From a slurry pump to the hose socket above it there is a short upright gap, and we need the pipe that bridges it.

Below is a steel flange with a 76 mm opening. Its top face leans 12 degrees rearward, while the pipe stands upright. The washers of its two screws leave 104 mm free between them. Above, the socket for a 3 inch hose slips 12 mm over the pipe's end and will be bored to suit. That end must stand 104 mm over the flange's face, measured on the centre line. Both joints are permanent.

Flow is up to 80 m³/h of water with sand and 15 mm stones, at up to 3 bar. The hose may pull sideways with 500 N near the top. Yearly need: 40.

Standard 3 inch pipe fits all of this: 88.9 mm outside, with 7.5 mm left on each side for the weld beside the washers. Its 80.9 mm bore suits a 3 inch hose and carries 80 m³/h at 4.3 m/s, fast enough to keep sand moving upward.

The pressure asks for almost nothing, since 3 bar in a 4 mm wall is about 3 MPa. The 4 mm are there for the sand to wear and for sound welds. S235 is easy to weld to the flange and the socket.

The pipe is sawn twice. The top is square, for the socket. The foot is mitred at 12 degrees, so the pipe stands upright on the leaning face without a bend or a wedge. That makes the rear side about 19 mm longer than the front. On the centre line it measures the 104 mm asked for.

The model, in build123d:

```python
"""Riser pipe."""

from build123d import *

PUMP_AT = (-270, 186)
PUMP_LEAN = 12
VOLUTE_H = 64
OUTLET = (-131, 112)
RISER_D = 88.9
RISER_WALL = 4
RISER_FLANGE_T = 12
SOCKET_H = 58
SOCKET_TOP = 438
PUMP = Pos(PUMP_AT[0], 0, PUMP_AT[1]) * Rot(0, PUMP_LEAN, 0)


def rod(d, z0, z1):
    return Solid.make_cylinder(d / 2, z1 - z0, Plane.XY.offset(z0))


RISER_FOOT = (PUMP * Pos(*OUTLET, VOLUTE_H + RISER_FLANGE_T)).position
RISER_L = round(SOCKET_TOP - SOCKET_H + 12 - RISER_FOOT.Z)

with BuildPart() as pipe:
    add(rod(RISER_D, -RISER_D, RISER_L))
    Hole(RISER_D / 2 - RISER_WALL)
    split(bisect_by=Plane(Rot(0, PUMP_LEAN, 0)))

result = pipe.part
```
